- Purpose: close a stator slot toward the rotor after winding, so that no wire can enter the air gap.
- Datum: motor axis; the slot's middle is the x axis.
- Slot: 80 mm long, mouth 4 mm wide. A film liner covers its walls and ends in two lips beside the mouth.
- Lips: their faces run from x = 46.9 mm, 2.1 mm either side of the middle, to x = 47.85 mm, 5.1 mm either side.
- Side walls: the liner's inner faces stand 5.55 mm either side of the middle at x = 48.8 mm, and spread further outward.
- Nearest wires: x = 48.9 mm. They are already in place, so the part enters from the slot's end.
- Winding up to 155 °C at 600 V, in a field of up to 400 Hz; resin fills the remaining play.
- 120,000 a year.

The piece lies in an alternating field next to live wire, so it must be neither metal nor soft when hot. Phenolic laminate is no metal and does not melt, but its common paper and cotton grades last only to about 120 °C, 35 °C short of what the winding reaches. The wedge must therefore be made of glass-cloth epoxy laminate rated for 155 °C (class F), which also comes as strip that can be bevelled; the section stays as drawn.

The section is the same along its whole length, so each wedge is simply sawn off at 80 mm, the length of the slot. Its underside follows the two sloping lips, which stop it from falling through the 4 mm mouth. The top is flat at x = 48.8 mm, just under the first wires. That makes it 1.9 mm thick in the middle, 1 mm at the edges and 11.1 mm wide. It slides in from the end, and the impregnating resin fixes it.

The model, in build123d:

```python
"""Slot wedge."""

from math import cos, radians, sin, tan
from build123d import *

STACK_L = 80
TEETH = 12
TOOTH_ANGLE = 360 / TEETH
TOOTH_W = 14
TOOTH_FROM = 47.5
SLOT_FLOOR = 64
SLOT_MOUTH = 4
SHOE_TIP = 46.6
SLOT_R = 1
LINER_T = 0.25
LINER_LIP = 3.5
LINER_R = 0.6
LINER_PLAY, WEDGE_TO = 0.02, 48.6  # the resin fills the play
LINED = LINER_PLAY + LINER_T


def slope(length, angle):
    return length * tan(radians(angle))


def turned(point, angle):
    """The point (x, y, ...) turned about the origin."""
    x, y, *rest = point
    c, s = cos(radians(angle)), sin(radians(angle))
    return (x * c - y * s, x * s + y * c, *rest)


def outline(corners, plane=Plane.XY):
    """A sketch through corners (x, y) or (x, y, radius)."""
    with BuildSketch(plane) as sketch:
        Polygon(*[corner[:2] for corner in corners], align=None)
        for x, y, radius in (corner for corner in corners if len(corner) == 3):
            fillet(sketch.vertices().sort_by_distance((x, y, 0))[0], radius)
    return sketch.sketch


def bends(corners):
    """Where each bend of a way through (corner, radius) starts and ends, with the direction there."""
    found = []
    for (before, _), (at, radius), (after, _) in zip(corners, corners[1:], corners[2:]):
        into, out = (at - before).normalized(), (after - at).normalized()
        leg = slope(radius, into.get_angle(out) / 2)
        found.append((at - into * leg, into, at + out * leg, out))
    return found


def beside_tooth(along, across):
    """A point measured on a tooth, seen from the slot beside it, whose middle is the x axis."""
    return turned((along, across), -TOOTH_ANGLE / 2)


def both_sides(half):
    return [*half, *[(x, -y, *r) for x, y, *r in reversed(half)]]


def floor_corner(inset):
    """Where a tooth's flank meets the slot's floor."""
    x = SLOT_FLOOR - inset
    return (x, (TOOTH_W / 2 + inset) / cos(radians(TOOTH_ANGLE / 2)) - slope(x, TOOTH_ANGLE / 2), SLOT_R - inset)


def liner_line(inset):
    """A face of the slot liner, that far from the iron."""
    root = Vector(beside_tooth(TOOTH_FROM, TOOTH_W / 2))
    flank, shoe = Vector(beside_tooth(1, 0)), (Vector(SHOE_TIP, -SLOT_MOUTH / 2) - root).normalized()
    fold = root + (flank + shoe) * inset / flank.cross(shoe).Z
    lip = root + shoe * LINER_LIP + shoe.rotate(Axis.Z, -90) * inset
    return both_sides([(lip.X, lip.Y), (fold.X, fold.Y, LINER_R - inset), floor_corner(inset)])


def wedge_corners():
    """It lies on the liner's lips."""
    lip, fold = liner_line(LINED)[:2]
    edge = beside_tooth(WEDGE_TO, TOOTH_W / 2 + LINED)
    (heel, *_), = bends([(Vector(lip), 0), (Vector(fold[:2]), fold[2]), (Vector(edge), 0)])
    return both_sides([lip, (heel.X, heel.Y), edge])


with BuildPart() as wedge:
    extrude(outline(wedge_corners()), amount=STACK_L)

result = wedge.part
```
